At the moving end of a microrobot's actuator, one part must pass the push to a central drive connector and tie in two guide connectors that keep the motion straight.

Datum: the actuator's axis.
- Behind: a flat end cap of 5.6 mm diameter, glued on.
- Drive connector: its tongue, 0.25 mm wide and 0.9 mm high, passes through on the axis into the cap.
- Guide connectors: tabs 0.8 mm wide, 0.2 mm high and 0.15 mm deep, centred 2.45 mm above and below the axis.
- Room: side plates 1.3 mm to each side; decks 3.7 mm above and below. The part moves 0.66 mm along the axis and must touch neither.
- Load: 1.0 N along the axis at 330 Hz.
- It must not conduct.
- As light as practical; 80 needed yearly.

Three connectors have to keep their places on one moving face, so I make a flat plate with three slots. Phenolic laminate insulates and is light, and laser cutting puts all three slots in one setting.

The plate is 2.2 mm wide and 6.2 mm high. That leaves 0.2 mm to each side plate and 0.6 mm to each deck. The height also leaves about 0.5 mm of material beyond each guide slot. The corners are cut back by 0.2 mm.

The centre slot is 0.3 × 0.95 mm and the outer two are 0.85 × 0.25 mm, each 0.05 mm larger than its tongue or tab for glue. A thickness of 0.2 mm is enough because the end cap backs nearly the whole plate, and it holds the 0.15 mm guide tabs without letting them strike the cap.

The part in build123d (millimetres):

```python
"""Yoke. Spreads the front cap's push to the three connectors, and insulates them.
Drawn lying flat: z is the actuator's axis, y is up, and the face at z = 0 is glued to the cap."""

import math
from dataclasses import dataclass
from build123d import *

SHEET = 0.2
GLUE_PLAY = 0.05  # the kerf is set on a trial slot, and the cage is squared in a jig while the glue sets
SHELF_Z = 1.8
PILOT_WIDTH = 0.9
YOKE_WIDTH, YOKE_HEIGHT, YOKE_CHAMFER = 2.2, 6.2, 0.2
CONNECTOR_T, CONNECTOR_TAB = 0.2, 0.8
DRIVE_T = 0.25
SHORT_PLATE, MIDDLE_PLATE = 0.3, 0.5  # of the guides


@dataclass(frozen=True)
class Linkage:
    """A slider-crank. Its frame: the origin on the rocker's fixed flexure, x outward, y toward the moving strand, z along the flexures."""

    film: float
    plate: float
    crank: float  # from film to film
    pivot: float  # the film's free length at the cage
    knee: float  # at the crank
    wrist: float  # at the connector
    anchored: tuple  # bonded lengths of the plates: the lap on the cage, and the rocker's on the anchor film's -y and +y face
    driven: tuple  # the lap on the connector, and the rocker's on the drive film
    adhesive: float = 0  # if it is a sheet of its own, set back from the plates' edges
    lips: tuple = (0, 0)  # how far the plates then reach out over the free anchor film and drive film; the coupler's have none
    stagger: float = 0  # how far the crank's flexure stands ahead of the fixed one
    lean: float = 0  # of each flank, if the rocker is a V
    pose: float = 0  # the rocker's angle as drawn

    @property
    def half_stack(self):
        return self.plate + self.adhesive + self.film / 2

    @property
    def coupler(self):
        return SHORT_PLATE + (self.knee + self.wrist) / 2

    def crank_pin(self, turn=0):
        return Vector(self.stagger, self.crank).rotate(Axis.Z, self.pose + turn)

    def tilt(self, turn=0):
        return math.degrees(math.asin((self.crank - self.crank_pin(turn).Y) / self.coupler))

    def wrist_pin(self, turn=0):
        return self.crank_pin(turn) - polar(self.coupler, -self.tilt(turn))

    def push(self, angle):
        """How far the actuator moves from the pose to set the rocker at this angle."""
        return self.wrist_pin(angle - self.pose).X - self.wrist_pin().X

    def turn(self, push):
        """How far the rocker turns from its pose when the actuator moves by push."""
        x = self.wrist_pin().X + push
        arm, reach = math.hypot(self.stagger, self.crank), math.hypot(x, self.crank)
        spread = math.acos((arm**2 + reach**2 - self.coupler**2) / (2 * arm * reach))
        return math.degrees(math.atan2(self.crank, x) - spread - math.atan2(self.crank, self.stagger)) - self.pose


def polar(length, angle):
    return Vector(length * math.cos(math.radians(angle)), length * math.sin(math.radians(angle)))


GUIDE = Linkage(
    film=0.025, plate=0.1, crank=0.65, pivot=0.55, knee=0.55, wrist=0.3, lean=22,
    anchored=(MIDDLE_PLATE, MIDDLE_PLATE, SHORT_PLATE), driven=(MIDDLE_PLATE, SHORT_PLATE, MIDDLE_PLATE),
)
GUIDE_Z = SHELF_Z + SHEET / 2 + GUIDE.half_stack
GUIDE_CONNECTOR_Z = GUIDE_Z + GUIDE.crank - GUIDE.half_stack - CONNECTOR_T / 2  # between the two strands


def tongue_slot():
    with BuildSketch() as slot:
        Rectangle(DRIVE_T + GLUE_PLAY, PILOT_WIDTH + GLUE_PLAY)
    return slot.sketch


with BuildPart() as yoke:
    with BuildSketch() as outline:
        Rectangle(YOKE_WIDTH, YOKE_HEIGHT)
        chamfer(outline.vertices(), YOKE_CHAMFER)
        add(tongue_slot(), mode=Mode.SUBTRACT)
        with GridLocations(0, 2 * GUIDE_CONNECTOR_Z, 1, 2):
            Rectangle(CONNECTOR_TAB + GLUE_PLAY, CONNECTOR_T + GLUE_PLAY, mode=Mode.SUBTRACT)
    extrude(amount=SHEET)

result = yoke.part
```
